This part closes the rear end of a grapple's cylinder and joins it to the eye on which the cylinder turns. Distances are from the eye's pin axis, along the cylinder.

- Eye: a ring 60 mm across and 64 mm long.
- Barrel: 63 mm bore, 75 mm outside, starting at 85 mm. Its joint must be oil-tight at 250 bar and carry 78 kN.
- The piston comes to rest against this part at 95 mm, with the cylinder's full force. Its nut and the rod's end, 35 mm across, reach back to 67 mm.
- Oil enters through a G3/8 port at 62 mm, 28° to one side of the eye's cross plane.
- A steel block for the return pipe, 30 mm wide, sits from 32 to 76 mm, 28° to the other side. Its seat is 35 mm from the cylinder's axis.
- Four a grapple, 600 a year.

The piston's nut has to go somewhere at the end of the stroke, so the base is hollow: a 40 mm recess down to 48 mm. It clears the rod's end by 19 mm, and the port at 62 mm opens straight into it. The ring left round the recess, out to 62.8 mm, is the piston's stop.

That ring is also a spigot, 10 mm long, which centres the barrel. Base and barrel are bevelled to a vee of about 60°, so the weld goes right through the 6 mm wall and its root lies on the spigot. At 78 kN the wall carries 60 MPa.

Toward the eye the base narrows to a 52 mm neck, milled hollow to fit the 60 mm ring. The neck sees 37 MPa.

It is turned from S355 at both ends, then milled. Two flats, 35 mm from the axis and 56° apart, give the port a sealing face and the pipe's block a seat.

The model, in CadQuery:

```python
"""Cylinder base."""

from math import radians, sqrt, tan
import cadquery as cq

SLIP = 0.4
LEAD = 1
PORT_D = 16.66
PORT_DEPTH = 13
PORT_DRILL_DEPTH = 17
PORT_DRILL = 15
PORT_CORE = (15.25, 16)
PORT_MOUTH_D = 17.4
BORE = 63
BARREL_D = 75
SEAM_ROOT_D, SEAM_BEVEL = 65, 3  # a 60 degree vee, welded right through onto the base's spigot
EYE_D = 60
NECK_D, NECK_END, CAP_SHOULDER, BARREL_START, CAP_END = 52, 32, 42, 85, 95
RECESS_D, RECESS_FLOOR, BASE_PORT_AT, PORT_TURN, PORT_FLAT, PORT_FLAT_W = 40, 48, 62, 28, 35, 30
PIPE_FLAT_AT = 57
PIPE_FLAT_W = 40


def turned(plane, *points):
    """A round piece from its half section (diameter, height)."""
    return cq.Workplane(plane).polyline([(d / 2, h) for d, h in points]).close().revolve(360, (0, 0), (0, 1))


def port(start):
    """A blind G3/8 port with its entry chamfer, drilled towards -x and ending in the drill's point."""
    point = PORT_DRILL / 2 / tan(radians(59))
    return turned(
        cq.Plane(origin=start, xDir=(0, 0, 1), normal=(0, -1, 0)),
        (0, 0),
        (PORT_MOUTH_D, 0),
        (PORT_D, (PORT_MOUTH_D - PORT_D) / 2),
        (PORT_D, PORT_DEPTH),
        (PORT_CORE[0], PORT_DEPTH),
        PORT_CORE,
        (PORT_DRILL, PORT_CORE[1]),
        (PORT_DRILL, PORT_DRILL_DEPTH),
        (0, PORT_DRILL_DEPTH + point),
    )


def saddle_horn(d):
    return sqrt(EYE_D**2 - d**2) / 2


def cap_section():
    d = BORE - SLIP / 2
    outside = [(NECK_D, saddle_horn(NECK_D) + LEAD), (NECK_D, NECK_END), (BARREL_D - 16, NECK_END), (BARREL_D, CAP_SHOULDER), (BARREL_D, BARREL_START - SEAM_BEVEL), (SEAM_ROOT_D, BARREL_START)]
    return outside + [(d, BARREL_START), (d, CAP_END - LEAD), (d - 2 * LEAD, CAP_END)], [(RECESS_D + 2 * LEAD, CAP_END), (RECESS_D, CAP_END - LEAD), (RECESS_D, RECESS_FLOOR)]


def base_flat(z, width):
    """A flat that is milled across the base, for its port or for the pipe's block."""
    return cq.Workplane("XY").box(BARREL_D, BARREL_D, width, centered=(False, True, True)).translate((PORT_FLAT, 0, z))


outside, recess = cap_section()
saddle = cq.Workplane("XZ").circle(EYE_D / 2).extrude(BARREL_D, both=True)

result = (
    turned("XZ", (0, outside[0][1]), *outside, *recess, (0, RECESS_FLOOR))
    .cut(saddle.rotate((0, 0, 0), (0, 0, 1), PORT_TURN))
    .cut(base_flat(BASE_PORT_AT, PORT_FLAT_W))
    .cut(base_flat(PIPE_FLAT_AT, PIPE_FLAT_W).rotate((0, 0, 0), (0, 0, 1), 2 * PORT_TURN))
    .cut(port((PORT_FLAT, 0, BASE_PORT_AT)))
)
```
